- Identifies a small robot servo on its output face, where the builder can read it during assembly.
- Datum: the output axis, with x along the case.
- The face is flat plastic, 23.5 mm wide. Corner recesses begin at about x = 29.8.
- A raised rim round the output has an outer radius of 11.4 mm; the label must stay off it.
- A moving bracket passes 4 mm above the face.
- Handled often, with slightly greasy fingers, indoors.
- 60,000 a year, applied by hand.

This needs a flat, wipeable print area that a worker can place without a jig. PET film 0.2 mm thick resists grease and handling, and leaves ample room under the bracket. It is die-cut, with an adhesive back.

The label is 18 mm wide and runs from about x = 8.7 to 26.5, clear of the corner recesses. Its inner edge is a hollow arc of 11.9 mm radius about the output axis. That leaves an even 0.5 mm to the rim, so the worker can centre the label by eye. A straight edge there would have to stay beyond x = 11.4 and lose the two corners beside the rim.

The outer corners are rounded to 1 mm and the pointed inner ones to 0.6 mm, because sharp corners lift first.

The model, in build123d:

```python
"""Servo label. The origin lies on the case's face, at x = 18.5 from the output axis."""

import math
from build123d import *

RIM_OUT = 11.4
LABEL_X, LABEL_END, LABEL_W, LABEL_T, LABEL_R = 18.5, 8, 18, 0.2, 1  # end: from LABEL_X to its straight edge
LABEL_ARC_R, LABEL_ARC = RIM_OUT + 0.5, math.radians(40)  # its other edge follows the rim through twice this angle
LABEL_APEX = LABEL_ARC_R / math.cos(LABEL_ARC) - LABEL_X
LABEL_TIP = LABEL_APEX - LABEL_W / 2 * math.tan(LABEL_ARC)
LABEL_CORNERS = [(LABEL_TIP, -LABEL_W / 2, 0.6), (LABEL_END, -LABEL_W / 2, LABEL_R), (LABEL_END, LABEL_W / 2, LABEL_R), (LABEL_TIP, LABEL_W / 2, 0.6),
                 (LABEL_APEX, 0, LABEL_ARC_R)]  # x, y, radius

with BuildPart() as label:
    with BuildSketch() as outline:
        Polygon(*[(x, y) for x, y, _ in LABEL_CORNERS], align=None)
        for x, y, radius in LABEL_CORNERS:
            fillet(outline.vertices().sort_by_distance((x, y, 0))[0], radius)
    extrude(amount=LABEL_T)

result = label.part
```
